This is the base of a small tracked robot; 3,000 a year, used indoors. Datum: centre of the top face, x to the rear, y to the right, z up.

Left side, outer face at y = -39.5:
- Gearmotor, 33 mm across, against the inside. Shaft at x 54, z -24; boss 7 mm across, 2 mm long. Three M3 holes from the shaft, in x and z: (6.25, 14.8), (-12.5, 4), (6.25, -6.8). A track runs 4 mm outside this face, so nothing may stand proud.
- M4 idler axle at x -45.5, z -23.4, to be adjustable 1.5 mm inward and 3.5 mm outward.

The right side is the same, turned half round about z. Four M3 standoffs, 4.7 mm hexagons, stand at (±55.5, ±29.3). A battery pad, 60 x 30 mm, sticks on at (-6, 0).

Loads: 49 N on top. Each axle takes 14.5 N upward, up to 47.5 mm outside the face, and 8.7 N sideways at floor level, z -53.3. Nothing may hang below z -41.

Four axles hang from one flat top, so I bend the part from a single 2 mm sheet of aluminium 5052-H32, laser-cut and anodised black. It is 140 mm long, with flanges only at the four corners, each 44.5 mm long and reaching 39 mm down.

At a bend the two axle loads add up to about 1.16 N m. Over 44.5 × 2² / 6 = 29.7 mm³ that is 39 MPa. The standoffs get round 3.2 mm holes, not slots. Past the two ends of a 35 mm slot, only 4 mm to the relief and 8 mm to the sheet's edge would join the flange to the top. With the load in the middle, 1.30 N m over 12 × 2² / 6 = 8 mm³ would give about 163 MPa there, and 5052-H32 is only sure to bear 160 MPa before it yields. With the round holes, the weakest place is a spare slot that leaves 29 mm of the top's rear half. There 1.53 N m gives 79 MPa, under half the yield strength.

The motor screws are countersunk to stay clear of the track. The sinks are 6.3 mm across, which an M3 head to DIN 965 needs to lie flush; in a 5.8 mm sink it could stand 0.25 mm proud. Each sink is 1.55 mm deep and leaves 0.45 mm of straight hole. The highest one ends 2 mm below the bend.

The idler axle gets a 4.2 mm slot with 5 mm of travel. It runs into a 7 mm spare hole, and the axle's washers bridge the opening.

The round holes seat the standoffs' hexagons all round. Reliefs 2 mm wide end the bends cleanly. Further slots and holes in the top are spare.

The part in CadQuery (millimetres):

```python
"""Channel. The top face is z = 0."""

import math
import cadquery as cq

M3_HOLE = 3.2
M4_HOLE = 4.2
KNUCKLE_R = 1.6
CLEAT_H = 3.3
SPROCKET_X, SPROCKET_Z, AXLE_SPACING = 54.0, 29.3, 99.5
IDLER_D = 50.0
IDLER_X = SPROCKET_X - AXLE_SPACING
IDLER_Z = CLEAT_H + KNUCKLE_R + IDLER_D / 2 + 0.02
SHAFT_OFFSET = 4.0
MOTOR_SCREW_R = 12.5
MOTOR_SCREW_TURNS = (60, 180, 300)
CHANNEL_L, CHANNEL_W, CHANNEL_T, CHANNEL_Z, BEND_R = 140.0, 79.0, 2.0, 53.3, 2.0
FLANGE_L, FLANGE_DROP, FLANGE_R, SHAFT_HOLE, SPARE_HOLE, SLOT_W = 44.5, 39.0, 14.0, 8.0, 7.0, 4.0
IDLER_IN, IDLER_OUT = 1.5, 3.5  # under the washers it runs into the spare hole
RELIEF_W, RELIEF_L = 2.0, 3.0  # bend reliefs
SINK_D = 6.3  # for DIN 965 M3
POST_X, POST_Y = 55.5, 29.3
CHANNEL_SLOTS = [(41.5, side * 13.4, 41, SLOT_W) for side in (-1, 1)]
CHANNEL_HOLES = [(x, side * y, d) for side in (-1, 1) for x, y, d in ((59, 22, 2.6), (-59, 22, 2.6), (-53, 22, 4), (-11.5, POST_Y, 4.4))]
CHANNEL_HOLES += [(42, 0, 15), (39.5, -22, 2.6), (-36, -22, 2.6), (-37, 22, 3.2)]
CHANNEL_HOLES += [(26.5, 0, 4), (7, 0, 4)]  # under the battery box
CHANNEL_HOLES += [(x, y, M3_HOLE) for x in (-POST_X, POST_X) for y in (-POST_Y, POST_Y)]  # for the standoffs; slots here would weaken the top
FLANGE_IN = CHANNEL_W / 2 - CHANNEL_T


def polar(r, degrees, x=0.0, y=0.0):
    return (x + r * math.cos(math.radians(degrees)), y + r * math.sin(math.radians(degrees)))


def motor_screws():
    """The gearbox's three tapped holes, seen along the shaft."""
    return [polar(MOTOR_SCREW_R, turn, 0, SHAFT_OFFSET) for turn in MOTOR_SCREW_TURNS]


def flange_holes():
    """x, height above the floor and diameter of the holes in the two left flanges."""
    screws = [(SPROCKET_X + x, SPROCKET_Z + z, M3_HOLE) for x, z in motor_screws()]
    return [(SPROCKET_X, SPROCKET_Z, SHAFT_HOLE), (-SPROCKET_X, SPROCKET_Z, SPARE_HOLE), *screws]


def idler_slot():
    """The middle of the left idler's slot in x, and the length between its centres."""
    return IDLER_X + (IDLER_IN - IDLER_OUT) / 2, IDLER_IN + IDLER_OUT


def channel_top():
    """The flat between the bends, with its slots and holes."""
    between = CHANNEL_L - 2 * FLANGE_L - RELIEF_W
    top = (
        cq.Workplane("XY")
        .rect(CHANNEL_L, 2 * (FLANGE_IN - BEND_R))
        .extrude(-CHANNEL_T)
        .union(cq.Workplane("XY").rect(between, 2 * FLANGE_IN).extrude(-CHANNEL_T))
        .cut(
            cq.Workplane("XY")
            .rarray(between, 2 * FLANGE_IN, 2, 2)
            .slot2D(2 * RELIEF_L + RELIEF_W, RELIEF_W, 90)
            .extrude(-CHANNEL_T)
        )
    )
    for x, y, length, width in CHANNEL_SLOTS:
        top = top.cut(cq.Workplane("XY").moveTo(x, y).slot2D(length, width).extrude(-CHANNEL_T))
    for x, y, d in CHANNEL_HOLES:
        top = top.cut(cq.Workplane("XY").moveTo(x, y).circle(d / 2).extrude(-CHANNEL_T))
    return top


flange_x, (slot_x, slot_l) = CHANNEL_L / 2 - FLANGE_L / 2, idler_slot()
bend_y, bend_z = FLANGE_IN - BEND_R, -CHANNEL_T - BEND_R
outline = (
    cq.Workplane("XY")
    .pushPoints([(-flange_x, 0), (flange_x, 0)])
    .box(FLANGE_L, 2 * CHANNEL_W, 2 * FLANGE_DROP)
    .edges("|Y")
    .fillet(FLANGE_R)
)
flanges = (
    cq.Workplane("YZ")
    .moveTo(bend_y, 0)
    .threePointArc(polar(BEND_R + CHANNEL_T, 45, bend_y, bend_z), (CHANNEL_W / 2, bend_z))
    .lineTo(CHANNEL_W / 2, -FLANGE_DROP)
    .lineTo(FLANGE_IN, -FLANGE_DROP)
    .lineTo(FLANGE_IN, bend_z)
    .threePointArc(polar(BEND_R, 45, bend_y, bend_z), (bend_y, -CHANNEL_T))
    .close()
    .extrude(CHANNEL_L / 2, both=True)
    .mirror("XZ", union=True)
    .intersect(outline)
)

channel = channel_top().union(flanges)
for side in (1, -1):
    outside = cq.Workplane(
        cq.Plane(origin=(0, -side * CHANNEL_W / 2, -CHANNEL_Z), xDir=(side, 0, 0), normal=(0, -side, 0))
    )
    for x, z, d in flange_holes():
        spot = channel.copyWorkplane(outside).pushPoints([(x, z)])
        if d == M3_HOLE:
            channel = spot.cskHole(d, SINK_D, 90, depth=CHANNEL_T + 1)
        else:
            channel = spot.hole(d, CHANNEL_T + 1)
    channel = (
        channel.copyWorkplane(outside)
        .pushPoints([(slot_x, IDLER_Z)])
        .slot2D(slot_l + M4_HOLE, M4_HOLE)
        .cutBlind(-CHANNEL_T)
    )

result = channel
```
